A linear actuator raises the rear squeegee of a floor scrubber. Please design the fixed point for its case end, under the steel deck.

Measured from the floor under the rear axle (y forward, z up), the pin's centre is at y = -144.9, z = 310. The deck's underside is at z = 408.65 and its rear edge at y = -175. The pin is a 12 mm shoulder screw with an M10 thread; its shoulder seats on your face, and the middle of the actuator's eye lies 10 mm from that face. The rod end sits at y = 112, z = 270.

The actuator pushes or pulls 2,200 N, 3,300 N at stall. It tilts by less than a degree as it works. Splashed from below. 500 a year.

The force runs almost level, 98.65 mm below the deck, so this is a short cantilever loaded along its own plane. A flat plate standing fore and aft takes that best.

At stall the level part is 3,260 N, or 322 N m at the deck. The plate is 56 mm wide there and 9.53 mm thick: 322,000 / 4,981 mm³ = 65 MPa. Because the eye sits about 15 mm to one side of the plate's middle, there is also some 30 MPa of twist, rising to about 50 MPa near the pin. S235 carries both easily.

Toward the pin the bending fades, so the sides taper to 34 mm at the foot, with 15 mm corners round the hole. The top edge ends 2 mm inside the deck's rear edge.

The hole is tapped M10 through the full thickness, so no nut is needed. Laser-cut from plate and welded along its top.

The model, in CadQuery:

```python
"""Squeegee actuator lug."""

import math
import cadquery as cq

PLATE_6 = 6.35
PLATE_10 = 9.53
DECK = 415
UNDER_DECK = DECK - PLATE_6
ACTUATOR_LENGTH = 260
ROCKER_PIVOT = (112, 150)
ROCKER_CRANK = 120
SQUEEGEE_ROD_PIN = (ROCKER_PIVOT[0], ROCKER_PIVOT[1] + ROCKER_CRANK)
SQUEEGEE_CASE_PIN = (ROCKER_PIVOT[0] - math.sqrt(ACTUATOR_LENGTH ** 2 - 40 ** 2), SQUEEGEE_ROD_PIN[1] + 40)

y, z = SQUEEGEE_CASE_PIN
plate = (
    cq.Workplane("YZ")
    .polyline([(y - 28, UNDER_DECK), (y - 17, z - 17), (y + 17, z - 17), (y + 28, UNDER_DECK)])
    .close()
    .extrude(PLATE_10)
    .faces("<Z")
    .edges("|X")
    .fillet(15)
    .faces(">X")
    .workplane(origin=(0, y, z))
    .hole(10)
)

result = plate
```
